- One part for two duties in the base rails of a machine of up to 2000 kg: seven hold levelling feet, six hold the bolts of the floor anchors.
- Rails: steel box section 50 x 50 mm, 4 mm walls, 4 mm outside corner radius. The part's axis crosses the rail through the middle of two opposite faces, which may be bored.
- Measured inward from the rail's outer face, a foot's M12 stud reaches 48 mm and an anchor's M12 bolt 18.5 or 20 mm.
- Foot load: reckon with a quarter of the machine's weight on one foot, 2000 x 9.81 / 4 = 4.9 kN along the axis.
- Anchor load: 0.3 g in an earthquake, shared by six bolts, is 0.3 x 2000 x 9.81 / 6 = 1 kN each.
- Nothing may stand out of either rail face.
- The frame is welded, then coated.
- Needed: 312 a year.

A 4 mm rail wall would hold little more than two turns of M12, too few for a foot. So a sleeve goes right across the rail, 50 mm long and flush with both faces. Welded in both walls, it passes the load to two of them instead of bending one.

It is turned from S235 bar, which welds to the rails. The outside diameter is 24 mm: the rail's flat is 42 mm wide, so 9 mm stays on each side for the weld. Square ends would leave the weld no groove: a bead would stand out of the rail's face, and grinding it flush would take most of it away. So both ends have an outside chamfer of 2 mm x 45 degrees, which the weld fills before it is ground flush. Two such rings, 2 mm deep, carry a foot's load at 4900 N / (2 x π x 24 x 2) = 16 MPa.

Only the first 24 mm is tapped, enough for the 20 mm that the longest anchor bolt enters. Behind that the bore opens to 13 mm, so a foot's stud runs on freely to its 48 mm and the tap has half the depth to cut.

With the chamfers filled, the thinnest section is round the 13 mm bore: 4900 N / (π/4 x (24² - 13²)) = 15 MPa.

CAD program (CadQuery, mm):

```python
"""Tapped boss."""

import cadquery as cq

TUBE = 50

BOSS_D = 24
WELD_CHAMFER = 2  # the weld fills it, and is ground flush with the rail

sleeve = (
    cq.Workplane("XY")
    .circle(BOSS_D / 2)
    .extrude(TUBE)
    .edges("%CIRCLE")
    .chamfer(WELD_CHAMFER)
    .cut(cq.Workplane("XY").circle(12 / 2).extrude(TUBE))
    .cut(cq.Workplane("XY", origin=(0, 0, 24)).circle(13 / 2).extrude(TUBE - 24))
)

result = sleeve
```
